One motor in the middle of the printer drives two toothed belts, one at each side, which pull the gantry. A half shaft on each side takes the motion outward; we need 120 a year.

Distances are from the motor's middle, along its axis. The motor's coupling has an 8 mm bore and takes the shaft from 60 to 75 mm, with a set screw at 68 mm. A 608 bearing (8 x 22 x 7 mm) sits at 339 to 346 mm and is fitted from outside, as is the pulley. The pulley has an 8 mm bore, lies at 350.5 to 369 mm, and has its set screw at 354 mm. The belt's middle is at 363 mm, on a pitch radius of 6.4 mm.

Peak belt pull is 290 N for the machine; assume that one side may have to take it all. In normal work each side pulls 70 N at up to 450 rev/min, reversing constantly. Twist in the shaft shows as gantry error. Surroundings are a fan-cooled loft.

Coupling, bearing and pulley all have 8 mm bores, but between them lies a 263 mm length that twists. There the shaft is 10 mm thick, which makes it 2.4 times as stiff as 8 mm. At 70 N of belt pull that length winds up by about 0.01 mm at the belt. Its outer end is also the shoulder for the bearing.

The shaft is turned from 303 stainless, 309 mm long, and needs no coating that would alter its fits.

The bearing's seat is 8.005 mm, a light press, because the inner ring turns under a belt load that always points the same way. Outside the seat the shaft is 7.98 mm, so the bearing slides freely until its last 8 mm. The coupling's end is 7.98 mm too.

Flats 0.5 mm deep are milled under both set screws, 14 and 20 mm long, so that the screws can't slip round.

With all 290 N on one belt, 20.5 mm from the bearing's middle, bending is 290 x 20.5 / 50.3 mm³ = 118 MPa; any tension left in the slack strand comes on top.

CAD program (CadQuery, mm):

```python
"""Y shaft."""

import cadquery as cq

Y_SHAFT_X = (61, 370)
Y_BEARING_X = (334, 346)
Y_SHAFT_D, Y_JOURNAL_L, Y_FLAT, Y_FLAT_L = 10, 15, 3.5, (14, 20)
LEAD_IN = 0.5

(start, end), r, slip, tight, c = Y_SHAFT_X, Y_SHAFT_D / 2, 7.98 / 2, 8.005 / 2, LEAD_IN
seat = (Y_BEARING_X[1] - 7, Y_BEARING_X[1] + 1)  # shaft seat 608
shaft = (
    cq.Workplane("XZ")
    .polyline([
        (0, start), (slip - c, start), (slip, start + c), (slip, start + Y_JOURNAL_L),
        (r, start + Y_JOURNAL_L), (r, seat[0]), (tight, seat[0]), (tight, seat[1]),
        (slip, seat[1] + 1), (slip, end - c), (slip - c, end), (0, end),
    ])
    .close()
    .revolve(360, (0, 0, 0), (0, 1, 0))
)
for flat in ((start, start + Y_FLAT_L[0]), (end - Y_FLAT_L[1], end)):
    shaft = shaft.cut(
        cq.Workplane("XY", origin=(Y_FLAT, 0, flat[0]))
        .box(r - Y_FLAT, 2 * r, flat[1] - flat[0], centered=(False, True, False))
    )

result = shaft
```
